A robot arm needs a counterweight behind its pivot. Taking the pivot's axis as zero, the arm ends in a flat at 22.5 mm. The flat is 19 × 16.7 mm, with an M8 thread in its centre, 15 mm deep.

A 0.19 kg clamping ring, 26 mm long, 51 mm outside and 37.4 mm in the bore, slides on your part for trimming. At its outermost place it ends at 128 mm, and your part may go no further, because a beam passes 134 mm from the pivot. Your part alone should give about 0.6 N m when it lies level.

The arm turns at 720°/s and in a crash stops within 17°. It works indoors, in view, and is painted with the arm. 30 per year.

Room ends at 128 mm, so the weight has to be dense: in aluminium the same shape would give a third of the moment. Free-cutting steel turns quickly from a slug, stud included.

Metal close to the pivot adds mass but little moment. The stem therefore starts as a 16 mm shoulder, which fits on the flat, and widens to 26 mm over 29 mm. From there it is 37 mm thick up to its full length of 105.5 mm. It weighs 0.73 kg and gives 0.60 N m. The ring can slide about 50 mm along the thick part.

An M8 stud 13 mm long holds it, with a 6.2 mm relief so the shoulder seats fully. The mean crash deceleration, 266 rad/s², bends that relief with 1.7 N m, ring included: about 73 MPa.

CAD program (CadQuery, mm):

```python
"""Weight stem. z = 0 is its seat on the arm's flat, 22.5 mm from the pivot's axis; +Z points away from the pivot."""

import cadquery as cq

LEAD = 0.5  # lead-in chamfer
WEIGHT_SEAT, WEIGHT_END = 22.5, 128  # from the pivot's axis
CONE_D, CONE_L = (16, 26), 29
STEM_D = 37
STUD, STUD_L, RELIEF_D, RELIEF_L = 8, 13, 6.2, 2.5
STEM_L = WEIGHT_END - WEIGHT_SEAT

# The (radius, z) points of the half section, chamfers included
WEIGHT_STEM = [
    (0, -STUD_L),
    (STUD / 2 - 0.8, -STUD_L), (STUD / 2, -STUD_L + 0.8),
    (STUD / 2, -RELIEF_L), (RELIEF_D / 2, -RELIEF_L), (RELIEF_D / 2, 0),
    (CONE_D[0] / 2, 0), (CONE_D[1] / 2, CONE_L),
    (STEM_D / 2 - LEAD, CONE_L), (STEM_D / 2, CONE_L + LEAD),
    (STEM_D / 2, STEM_L - 1), (STEM_D / 2 - 1, STEM_L),
    (0, STEM_L),
]

result = cq.Workplane("XZ").polyline(WEIGHT_STEM).close().revolve(360, (0, 0, 0), (0, 1, 0))
```
